Each driven wheel of a garden robot turns in a housing that closes a hole in the hull's side wall and carries the gearmotor. 200,000 a year.

Datum: wheel axis at the hull's face, z outward.
- Hull: bore 52.8 mm, tapering to 52.4 mm at z −17, with a 58 mm seat 2 mm deep for a 52 × 2.5 O-ring; 3.5 mm screws at (±31, ±20).
- Two 6001 bearings (12 × 28 × 8) at z −26 to −18 and −8 to 0. A 16 × 30 × 7 lip seal at z 0 to 7.
- Gearmotor: 51 mm flange at z −44, four 2.9 mm screws on a 22 mm radius at 45°.
- A 3 × 16 cross pin at z −34 is driven in sideways after the gearmotor is fitted.
- Loads: 140 N across the axis at z 21.5; 7 N m peak torque.
- Wet grass and hosing outside. Bearing seats must keep their size when damp.

The damp decides the material. Nylon would swell and loosen the bearings; glass-filled PBT takes up hardly any water. A moulded seat alone isn't round enough for a press fit, so the mould leaves stock and both seats are bored to 27.96 mm.

The wheel's 140 N acts 25.5 mm outside the outer bearing, with 18 mm between bearings: 140 × 43.5 / 18 = 340 N. Over a 28 × 8 mm seat that is 1.5 MPa. A shoulder between the seats locates both outer rings, and each half of the mould forms one seat.

An inner sleeve holds the bearings, and an outer tube runs back to the gearmotor; four ribs join them. Peak torque puts 7,000 / (4 × 22) = 80 N on each gearmotor screw, which bites in a boss along the tube. Two windows, 12 mm wide, let the cross pin in and give the axle room to rest on an anvil. The flange is 3.5 mm thick and 74 × 52 mm for the screws; a 63 mm round on it covers the whole O-ring.

CAD program (CadQuery, mm):

```python
"""Drive housing as bored, with stock at 0. For the moulding, stock is what the mould leaves on the radius of the bearing seats, half as much at their mouths for its draft."""

import math
import cadquery as cq

MID = 3.5
SMALL = 2.9
SIDES = (-1, 1)


def polar(r, angle, about=(0, 0)):
    return (about[0] + r * math.cos(math.radians(angle)), about[1] + r * math.sin(math.radians(angle)))


def tan(angle):
    return math.tan(math.radians(angle))


DRIVE_SCREWS = [(31 * i, 20 * j) for i in SIDES for j in SIDES]
GEARBOX_Z, GEARBOX_SCREWS = -44, [polar(22, 45 + 90 * k) for k in range(4)]
BEARING_Z = (-26, -8)  # two 6001, 12 x 28 x 8
CROSS_PIN_Z = -34
BEARING_SEAT = 27.96


def turned(profile):
    """A profile (r, z) revolved about the Z axis."""
    return cq.Workplane("XZ").polyline(profile).close().revolve(360, (0, 0, 0), (0, 1, 0))


def clear(screw):
    return round(screw + 0.3, 1)


def boss_section(z):
    """The gearbox screw boss at height z, widening upward by its draft."""
    grow = (z - GEARBOX_Z) * tan(0.7)
    section = cq.Sketch().rect(5.4 + 2 * grow, 6.2 + 2 * grow).vertices("<X").fillet(3 + grow)
    return section.moved(cq.Location((21.6, 0, z)))


stock = 0.0

(inner, outer), seat, mouth = BEARING_Z, BEARING_SEAT / 2 - stock, BEARING_SEAT / 2 - stock / 2

flange = cq.Sketch().rect(74, 52).vertices().fillet(6)
housing = cq.Workplane("XY").placeSketch(flange).extrude(3.5, taper=1)
housing = housing.union(cq.Workplane("XY").circle(63 / 2).extrude(3.5, taper=1))
housing = housing.union(turned([(22.8, 1), (26, 1), (26, -2), (25.4, GEARBOX_Z + 0.4), (25, GEARBOX_Z), (23.4, GEARBOX_Z)]))
housing = housing.union(turned([(0, 7), (17.5, 7), (17.7, 0), (16.8, 0), (16.5, inner), (0, inner)]))

# runs square into the outer tube
boss = cq.Workplane("XY").placeSketch(boss_section(GEARBOX_Z), boss_section(1)).loft(ruled=True)

rib_depth = 1 - (inner + 4)
thinning = 2 * rib_depth * tan(0.6)
rib = (
    cq.Workplane("XY", origin=(20, 0, 1))
    .rect(9, 2)
    .workplane(offset=-rib_depth)
    .rect(9 - thinning, 2 - thinning)
    .loft(ruled=True)
)
for k in range(4):
    housing = housing.union(boss.rotate((0, 0, 0), (0, 0, 1), 45 + 90 * k))
    housing = housing.union(rib.rotate((0, 0, 0), (0, 0, 1), 90 * k))

# seats for a 16 x 30 x 7 lip seal and two 6001 bearings
housing = housing.cut(
    turned([
        (0, 7), (15.5, 7), (14.98, 6), (14.9, 0), (mouth, 0), (seat, outer), (12.6, outer),
        (12.75, inner + 8), (seat, inner + 8), (mouth, inner + 0.6), (14.4, inner), (0, inner),
    ])
)

# cored holes of 0.8 d with a lead-in, for thread-forming screws
r = 0.4 * SMALL
pilot = turned([
    (0, GEARBOX_Z), (r + 0.4, GEARBOX_Z), (r, GEARBOX_Z + 0.5),
    (r - min(18 * tan(0.6), 0.07 * SMALL), GEARBOX_Z + 18), (0, GEARBOX_Z + 18),
])
core_floor = GEARBOX_Z + 20.5
core = turned([(0, 3.5), (1.7, 3.5), (1.7 - (3.5 - core_floor) * tan(0.6), core_floor), (0, core_floor)])
for x, y in GEARBOX_SCREWS:
    housing = housing.cut(pilot.translate((x, y, 0))).cut(core.translate((x, y, 0)))

housing = housing.cut(cq.Workplane("XY").pushPoints(DRIVE_SCREWS).circle(clear(MID) / 2).extrude(3.5))

# through these the cross pin is driven while the axle lies on an anvil
housing = housing.cut(
    cq.Workplane("XY", origin=(0, 0, GEARBOX_Z)).rect(12, 60).extrude(CROSS_PIN_Z + 5 - GEARBOX_Z, taper=2)
)

result = housing
```
